- Anchors a removable motor bracket in the foam tail of a model aeroplane.
- Datum: thrust line where it meets the tail face; distances run forward from there, in mm.
- Pocket in the foam: 23.4 wide, 6.6 high, 27 deep, centred on the thrust line.
- Channels for the motor's wires run along both sides of the pocket, so no foam stands beside the part, and the pocket's floor is 21.4 wide. Above the pocket, foam reaches only 15 forward; beyond that it is open.
- The first 2.6 must stay free for the motor's screw heads.
- Bracket's tongue: 20 x 3.4 at the tail face, 26 long, narrowing 0.5° a side. Its long edges are square.
- Two M2 screws come from below into the tongue, 9 forward and 5.2 either side. The foam has 5.1 holes for them.
- Loads: thrust 2.4 N, torque 0.044 N·m, and 11 N up or down on landing, acting 10 behind the tail face.
- The foam yields near 0.2 MPa. 20,000 a year.

Screws tightened against foam work loose, so this sleeve gives them plastic to bear on. Two bosses, 5 across, reach down through the foam to 6.2 below the thrust line, and the screw heads clamp there.

The sleeve is 23.3 wide, 24.3 long and 6.6 high, and is glued into its pocket. On landing, 11 N acts 25 behind its middle. The pocket's floor carries this, pressed at one end and pulled at the other. Spread over 21.4 x 24.3 less the two screw holes, it peaks at 0.17 MPa, which the foam takes with little to spare. The glue must cover the whole floor, as no foam lies above the sleeve's front half.

The slot runs right through and follows the tongue's taper with 0.15 play a side. The slot's corners are rounded to only 0.1, less than the play, so the tongue's square edges keep the full 0.15 and the screws pull it onto the flat. A radius of 0.5 would leave those edges only 0.005: the tongue wouldn't go in freely, and the screws would pull it onto the corners. Walls of about 1.5 remain. The piece is moulded in ABS, which glues readily. It parts at mid-height with 1 degree of draft, and a slide forms the slot.

The model, in CadQuery:

```python
"""Bracket seat. A sleeve for the tongue. Its origin is the thrust line at the tail face; y runs aft, z up."""

import math
import cadquery as cq

SIDES = (1, -1)  # left, right
TAIL_Y = 350
BLADE_L, BLADE_W, BLADE_T, DRAFT = 26, 20, 3.4, 0.5  # the bracket's tongue
SCREW_X = 5.2
SCREW_Y = 341
SCREW_CLEAR = 2.4
SLEEVE_L, SLEEVE_W, SLEEVE_H, SLEEVE_PLAY, SLEEVE_CORNER, BOSS_D, BOSS_DROP = 27, 23.4, 6.6, 0.15, 0.1, 5, 6.2  # the corner radius stays below the play, clear of the tongue's square edges


def tongue(play, beyond):
    """The bracket's tongue, from its root at y = 0 forward."""
    end = -BLADE_L - 2 * play / play if play else -BLADE_L
    sections = []
    for y in (beyond, end):
        less = -y * math.tan(math.radians(DRAFT)) - play
        section = cq.Sketch().rect(BLADE_W - 2 * less, BLADE_T - 2 * less)
        if play:
            section = section.vertices().fillet(SLEEVE_CORNER).reset()
        sections.append(section.moved(cq.Location((0, 0, -y))))
    return cq.Workplane("XZ").placeSketch(*sections).loft(ruled=True)


screws = [(s * SCREW_X, SCREW_Y - TAIL_Y) for s in SIDES]

outline = cq.Sketch().rect(SLEEVE_W - 0.1, SLEEVE_L - 2.7).vertices().fillet(1).reset()
seat = (
    cq.Workplane("XY", origin=(0, -(SLEEVE_L + 2.6) / 2, 0))
    .placeSketch(outline)
    .extrude(SLEEVE_H / 2, both=True, taper=1)
)
bosses = (
    cq.Workplane("XY", origin=(0, 0, -SLEEVE_H / 2))
    .pushPoints(screws)
    .circle(BOSS_D / 2)
    .extrude(SLEEVE_H / 2 - BOSS_DROP, taper=1)
)
holes = (
    cq.Workplane("XY", origin=(0, 0, -10))
    .pushPoints(screws)
    .circle(SCREW_CLEAR / 2)
    .extrude(20)
)

result = seat.union(bosses).cut(tongue(SLEEVE_PLAY, 2)).cut(holes)
```
